An outdoor rover needs a floor, ten a year, for its sealed drive base: it keeps out water and stones, and carries two batteries of 10.4 kg each through vertical shocks of 3 g. It lies in an opening 368 mm wide and 616 mm long, whose edge is sealed with gunned sealant. From the opening's middle, x across and y along, bars above it have M5 threads at x ±105, y ±300, and at x 0 and ±105, y ±156, while the battery posts have theirs at x ±105, y ±65.5; nothing may hang more than 0.5 mm below the floor, where it would catch on the ground.

Screw heads must not catch on the ground, so all 14 M5 screws are countersunk from below. An 11 mm countersink round a 5.5 mm hole is 2.75 mm deep, so the sheet is 3 mm thick.

That is also strong enough. Each battery presses with 102 N, 90.5 mm inside the bars at y ±156. This bends the sheet with 9,200 N mm, or about 18 MPa across the row of post holes, and 54 MPa at 3 g. 5052-H32 stands that and resists wet ground bare.

The sheet measures 365 × 613 mm, which leaves 1.5 mm all round: enough for a bead of sealant to enter and stick to both edges. The laser cuts the outline, and the holes are drilled and countersunk in a jig.

CAD program (build123d, mm):

```python
"""Floor."""

from build123d import *

CLEAR = {2: 2.4, 3: 3.4, 4: 4.5, 5: 5.5, 6: 6.6, 8: 9, 10: 11}
COUNTERSINK = 11
BASE_L = 632
END_T = 8
SIDE_T, SIDE_X = 6, 190
FLOOR_T = 3
FLOOR_GAP = 1.5  # all round the floor, filled with sealant
INSIDE_X, INSIDE_Y = SIDE_X - SIDE_T, BASE_L / 2 - END_T
BAR = 16
END_BAR_Y, CROSS_BAR_Y = INSIDE_Y - BAR / 2, 156
FLOOR_SCREW_X = (-105, 0, 105)
FLOOR_HOLES = [(x, s * y) for xs, y in ((FLOOR_SCREW_X[::2], END_BAR_Y), (FLOOR_SCREW_X, CROSS_BAR_Y)) for x in xs for s in (-1, 1)]
BATTERY_Y = 65.5
POST_X = 105
FLIP = Rot(180, 0, 0)
POST_HOLES = [(sx * POST_X, sy * BATTERY_Y) for sy in (-1, 1) for sx in (-1, 1)]

with BuildPart() as floor:
    with BuildSketch():
        Rectangle(2 * (INSIDE_X - FLOOR_GAP), 2 * (INSIDE_Y - FLOOR_GAP))
    extrude(amount=FLOOR_T)
    with Locations(*[Pos(x, y) * FLIP for x, y in FLOOR_HOLES + POST_HOLES]):
        CounterSinkHole(CLEAR[5] / 2, COUNTERSINK / 2, counter_sink_angle=90)  # from below; the 11.2 mm heads stand 0.1 proud

result = floor.part
```
